Design the plug that closes the lead end of a watertight aquarium lamp tube. Origin on the tube's axis, y up.

- Glass: 26 outside, 23.2 bore.
- Seal: a rubber sleeve 9.5 long with a 19.7 bore, stretched over the plug. It needs a smooth seat 20 across.
- Inside, an aluminium track ends 12.5 from the plug's outer face. It has a 9.9 inner radius, a floor at y = 2.2, and is open at the top over 13 mm. The plug must centre on it and not turn.
- One 2.9 × 19 screw, collar head 7.5 across, enters the track at y = 6.5. An O-ring 3 × 1 seals under its head.
- Cable gland M8 × 1.25 at y = −4, thread 10 long, flange 13 across, with an O-ring 8 × 1.

The lead may be pulled with 60 N. IP67, warm inside. Nothing may stand out beyond the glass diameter. 10,000 a year.

The plug must be tough, keep its shape when warm and hold a thread under 60 N. Injection-moulded PC does that, and the gland's hole is tapped afterwards.

A flange 26 across and 2.5 thick covers the glass end. Behind it a spigot, 20 across at the flange and 10 long, carries the seal. It is drawn straight from the mould, so no parting line crosses the sealing face.

The spigot is cored out to 2 mm walls around two bosses: 8.8 for the screw, and 12.4 for the gland, which merges with the spigot's wall and leaves at least 1.8 mm round the thread. The two seats for the O-rings are 0.75 deep, so each 1 mm cord is squeezed by a quarter once the heads are down.

Two keys, 4 long, reach into the track's corners between its floor and its arms, with 0.1 play. They centre the plug and take the screw's torque. Their ends are chamfered to find the way in.

The model, in OpenSCAD:

```openscad
// Lead plug.

$fn = 96;

DRAFT = 0.5;
PLAY = 0.3;
ROOT_R = 0.5;
CLEAR_D = 3.2;
TUBE_D = 26;
GLASS_WALL = 1.4;
PLUG_T = 2.5;
SPIGOT_D = 20;
SPIGOT_L = 10;
PLUG_WALL = 2;
PLUG_BOSS_D = 8.8;
TIE_Y = 6.5;
SCREW_RING = 3;
RING_SEAT_W = 1.3;
RING_SEAT_H = 0.75;
KEY_L = 4;
KEY_H = 4;
KEY_PLAY = 0.1;
GLAND_Y = -4;
GLAND_THREAD = 8;
GLAND_BOSS_D = 12.4;
TRACK_GAP = 0.5;
TRACK_WALL = 1.2;
SEAT_Y = 1;
BORE_D = TUBE_D - 2 * GLASS_WALL;
PLUG_L = PLUG_T + SPIGOT_L;
TRACK_R = BORE_D / 2 - TRACK_GAP;
ROOM_R = 0.7;  // upright corners of the rooms
FILLET_STEPS = 12;
eps = 0.01;

function lean(height, angle = DRAFT) = height * tan(angle);

function heading(from, to) = atan2(to[1] - from[1], to[0] - from[0]);

// points of an arc from angle a to angle b, with or without its two ends
function arc(c, r, a, b, ends = true) =
    let (n = ceil(abs(b - a) * $fn / 360), skip = ends ? 0 : 1)
    [for (i = [skip : n - skip])
        let (t = a + (b - a) * i / n)
        c + r * [cos(t), sin(t)]];

// upper crossing of two circles that have their centres on the x axis
function meet(x1, r1, x2, r2) =
    let (x = (r1 * r1 - r2 * r2 + x2 * x2 - x1 * x1) / (2 * (x2 - x1)))
    [x, sqrt(r1 * r1 - (x - x1) * (x - x1))];

// [inset, height] up a drafted wall's top fillet, from the wall to the top face
function top_fillet(height, angle, r) =
    let (inset = (r + (height - r) * sin(angle)) / cos(angle))
    [for (i = [0 : FILLET_STEPS])
        let (t = angle + (90 - angle) * i / FILLET_STEPS)
        [inset - r * cos(t), height - r + r * sin(t)]];

// The room on one side of the two bosses, its walls moved inwards by inset.
function room_sketch(inset) =
    let (
        wall_r = SPIGOT_D / 2 - PLUG_WALL,
        tie_r = PLUG_BOSS_D / 2,
        gland_r = GLAND_BOSS_D / 2,
        o = [0, 0],
        tie = [TIE_Y, 0],
        gland = [GLAND_Y, 0],
        // centres of the corner fillets
        p = meet(0, wall_r - ROOM_R, TIE_Y, tie_r + ROOM_R),
        q = meet(0, wall_r - ROOM_R, GLAND_Y, gland_r + ROOM_R),
        s = meet(GLAND_Y, gland_r + ROOM_R, TIE_Y, tie_r + ROOM_R),
        r = ROOM_R - inset
    )
    concat(
        arc(p, r, heading(p, tie), heading(o, p)),
        arc(o, wall_r - inset, heading(o, p), heading(o, q), ends = false),
        arc(q, r, heading(o, q), heading(q, gland) + 360),
        arc(gland, gland_r + inset, heading(gland, q), heading(gland, s), ends = false),
        arc(s, r, heading(s, gland), heading(s, tie)),
        arc(tie, tie_r + inset, heading(tie, s), heading(tie, p), ends = false)
    );

// One key, its sides moved inwards by inset.
function key_sketch(inset) =
    let (
        outer_r = TRACK_R - TRACK_WALL - KEY_PLAY,
        inner_r = SPIGOT_D / 2 - PLUG_WALL + KEY_PLAY,
        x1 = SEAT_Y + TRACK_WALL + KEY_PLAY + ROOT_R,
        x2 = x1 + KEY_H - 2 * ROOT_R,
        // angles of the fillet centres, seen from the plug's axis
        out1 = acos(x1 / (outer_r - ROOT_R)),
        out2 = acos(x2 / (outer_r - ROOT_R)),
        in1 = acos(x1 / (inner_r + ROOT_R)),
        in2 = acos(x2 / (inner_r + ROOT_R)),
        r = ROOT_R - inset
    )
    concat(
        arc((outer_r - ROOT_R) * [cos(out2), sin(out2)], r, 0, out2),
        arc([0, 0], outer_r - inset, out2, out1, ends = false),
        arc((outer_r - ROOT_R) * [cos(out1), sin(out1)], r, out1, 180),
        arc((inner_r + ROOT_R) * [cos(in1), sin(in1)], r, 180, 180 + in1),
        arc([0, 0], inner_r + inset, in1, in2, ends = false),
        arc((inner_r + ROOT_R) * [cos(in2), sin(in2)], r, 180 + in2, 360)
    );

// skin over outlines of equal length, one at each height, from the bottom up
module loft(outlines, heights) {
    n = len(outlines[0]);
    m = len(outlines);
    polyhedron(
        points = [for (j = [0 : m - 1]) for (p = outlines[j]) [p[0], p[1], heights[j]]],
        faces = concat(
            [[for (i = [0 : n - 1]) i]],
            [[for (i = [n - 1 : -1 : 0]) (m - 1) * n + i]],
            [for (j = [0 : m - 2]) for (i = [0 : n - 1])
                let (
                    k = (i + 1) % n,
                    low = j * n,
                    high = low + n
                )
                each [
                    [low + i, high + i, high + k],
                    [low + i, high + k, low + k]
                ]]
        ),
        convexity = 6
    );
}

module both_sides() {
    children();
    mirror([1, 0, 0]) children();
}

module body() {
    rotate_extrude()
        polygon(concat(
            [
                [0, 0],
                [SPIGOT_D / 2 - lean(SPIGOT_L, 1.5 * DRAFT), 0],
                [SPIGOT_D / 2, SPIGOT_L],
                [TUBE_D / 2, SPIGOT_L]
            ],
            [for (p = top_fillet(PLUG_T, 2 * DRAFT, 0.8))
                [TUBE_D / 2 - p[0], SPIGOT_L + p[1]]],
            [[0, PLUG_L]]
        ));
}

// the sketches of the rooms and keys have their x along the part's y
module room() {
    layers = concat(
        [[0, -eps], [0, 0]],
        top_fillet(SPIGOT_L, 1.5 * DRAFT, ROOT_R)
    );
    rotate([0, 0, 90])
        loft([for (l = layers) room_sketch(l[0])], [for (l = layers) l[1]]);
}

module key() {
    layers = [
        [lean(KEY_L, 2 * DRAFT) + PLAY, -KEY_L],
        [lean(KEY_L - PLAY, 2 * DRAFT), PLAY - KEY_L],
        [0, 0],
        [0, eps]
    ];
    rotate([0, 0, 90])
        loft([for (l = layers) key_sketch(l[0])], [for (l = layers) l[1]]);
}

module ring_seat(d) {
    translate([0, 0, PLUG_L - RING_SEAT_H])
        cylinder(d = d + 2 * RING_SEAT_W, h = RING_SEAT_H + eps);
}

module screw_hole() {
    translate([0, 0, -eps])
        cylinder(
            r1 = CLEAR_D / 2 + lean(PLUG_L, 1.5 * DRAFT),
            r2 = CLEAR_D / 2,
            h = PLUG_L
        );
}

module plug() {
    difference() {
        union() {
            difference() {
                body();
                both_sides() room();
            }
            // two keys enter the track's corners: they centre the plug and take the screw's torque
            both_sides() key();
        }

        translate([0, TIE_Y, 0]) {
            ring_seat(SCREW_RING);
            screw_hole();
        }

        // M8 x 1.25 for the cable gland
        translate([0, GLAND_Y, 0]) {
            ring_seat(GLAND_THREAD);
            translate([0, 0, -eps])
                cylinder(d = GLAND_THREAD, h = PLUG_L);
        }
    }
}

plug();
```
